- Job: a smooth channel inside a robot's upper arm, in which one leg of a flat cable ribbon rolls as the shoulder turns through 175°.
- Datum: shoulder axis; depth s from the mouth of the fixed channel that faces this one, into the arm; angles anticlockwise, looking into the arm.
- Free space in the arm: between a cup of Ø152 and a wall of Ø202, from 172° to 294°, with half-round ends beyond.
- Facing channel: between radii 80 and 99, and it turns relative to this part.
- Ribbon: 26 wide, 11 thick, lying from s = 49 to 75.
- The cup has a window 84 wide, centred at 232°, from s = 52 to 94. The ribbon is laid through it.
- Arm's far wall at s = 104, with M4 threads at radius 88, at 192° and 278°.
- Greased ribbon; 300 a year.

The ribbon would chafe on raw casting, so the channel is moulded in PA6, which is smooth and tough. Everything draws toward the mouth or the back, with 0.5° draft on the channel walls, so a plain two-part mould is enough.

The walls continue the facing channel at radii 80 and 99. At 1.8 mm thick they leave 15.4 mm at the mouth and about 14 at the floor for an 11 mm ribbon. The mouth stands at s = 4, clear of the turning part, and the floor's inner face at s = 78, just past the ribbon's edge.

The inner wall is cut away for 28 mm from the back over about 60°, matching the cup's window. Two hollow feet bridge the 24 mm to the far wall. Their M4 screws go in from the mouth and sink below the floor, where the ribbon can't touch them.

The part in CadQuery (millimetres):

```python
"""Shoulder trough. z lies on the shoulder axis and points out of the arm; z = 0 is 96 in front of the brief's s = 0, so z = -96 - s. Where the code speaks of y, it means the depth -z."""

from math import cos, degrees, radians, sin, tan
import cadquery as cq

DRAFT = 1  # degrees, on the channel's two ends and on the cut for the window
CLEARANCE = 4.5
COUNTERBORE = 8


def polar(radius, angle):
    return radius * cos(radians(angle)), radius * sin(radians(angle))


def lean(length):
    """What the draft takes over that length."""
    return length * tan(radians(DRAFT))


PILOT_D = 160
CHANNEL_WALL, CHANNEL_DRAFT, CHANNEL_CORNERS, CHANNEL_ROOM = 1.8, 0.5, (1.5, 0.9), 2  # corners outside and inside; room to the cast wall
TROUGH_MOUTH = 100
TROUGH_BACK = 176
TROUGH_FOOT_D = 11.5
SCREW_GRIP = 2.5
TROUGH_SCREWS = [polar(88, angle) for angle in (192, 278)]
CHAMBER_R = 101
HUB_FAR = 210
HUB_WALL = 10
WEB_SLOT = (172, 294)
CUP_WINDOW, CUP_WINDOW_Y = (232, 84), 148  # angle and width: the loops are laid through the cups
TROUGH_FOOT_Y = HUB_FAR - HUB_WALL


def spun(points):
    """A half section (r, z) swept about z."""
    return cq.Workplane("XZ").polyline(points).close().revolve(360, (0, 0), (0, 1))


def channel_lean(length):
    return abs(length) * tan(radians(CHANNEL_DRAFT))


def channel_ring(wall=0):
    """The whole ring, or with a wall its hollow."""
    inner, outer = PILOT_D / 2, CHAMBER_R - CHANNEL_ROOM
    end = TROUGH_BACK - wall
    narrower = wall + channel_lean(end - TROUGH_MOUTH)
    ring = spun([
        (inner + wall, -TROUGH_MOUTH),
        (outer - wall, -TROUGH_MOUTH),
        (outer - narrower, -end),
        (inner + narrower, -end),
    ])
    return ring.faces("<Z").edges().fillet(CHANNEL_CORNERS[wall > 0])


depth = TROUGH_BACK - TROUGH_MOUTH

# the channel between its two drafted ends
start, end = WEB_SLOT
wedge = (
    cq.Workplane("XY")
    .polyline([(0, 0), *(polar(200, angle) for angle in (start, (start + end) / 2, end))])
    .close()
    .extrude(depth, taper=DRAFT)
    .mirror("XY")
    .translate((0, 0, -TROUGH_MOUTH))
)
trough = channel_ring().intersect(wedge)

# its inner wall is open at the cup's window
middle, half = CUP_WINDOW[0], degrees(CUP_WINDOW[1] / PILOT_D)
window_r = PILOT_D / 2 + CHANNEL_WALL + lean(depth)
window = (
    cq.Workplane("XY", origin=(0, 0, -TROUGH_BACK))
    .lineTo(*polar(window_r, middle - half))
    .threePointArc(polar(window_r, middle), polar(window_r, middle + half))
    .close()
    .extrude(TROUGH_BACK - CUP_WINDOW_Y, taper=DRAFT)
)
trough = trough.cut(window)

# feet
top = TROUGH_FOOT_Y + CHANNEL_WALL - TROUGH_BACK
foot_r = TROUGH_FOOT_D / 2
foot = spun([(0, 0), (foot_r - channel_lean(top), 0), (foot_r, top), (0, top)])
for x, y in TROUGH_SCREWS:
    trough = trough.union(foot.translate((x, y, -TROUGH_FOOT_Y)))

# hollow and screw holes
trough = trough.cut(channel_ring(CHANNEL_WALL))
r, hole = COUNTERBORE / 2, CLEARANCE / 2
screw_room = spun([
    (0, 0),
    (hole, 0),
    (hole, SCREW_GRIP),
    (r, SCREW_GRIP),
    (r + channel_lean(top - SCREW_GRIP), top),
    (0, top),
])
for x, y in TROUGH_SCREWS:
    trough = trough.cut(screw_room.translate((x, y, -TROUGH_FOOT_Y)))

result = trough
```
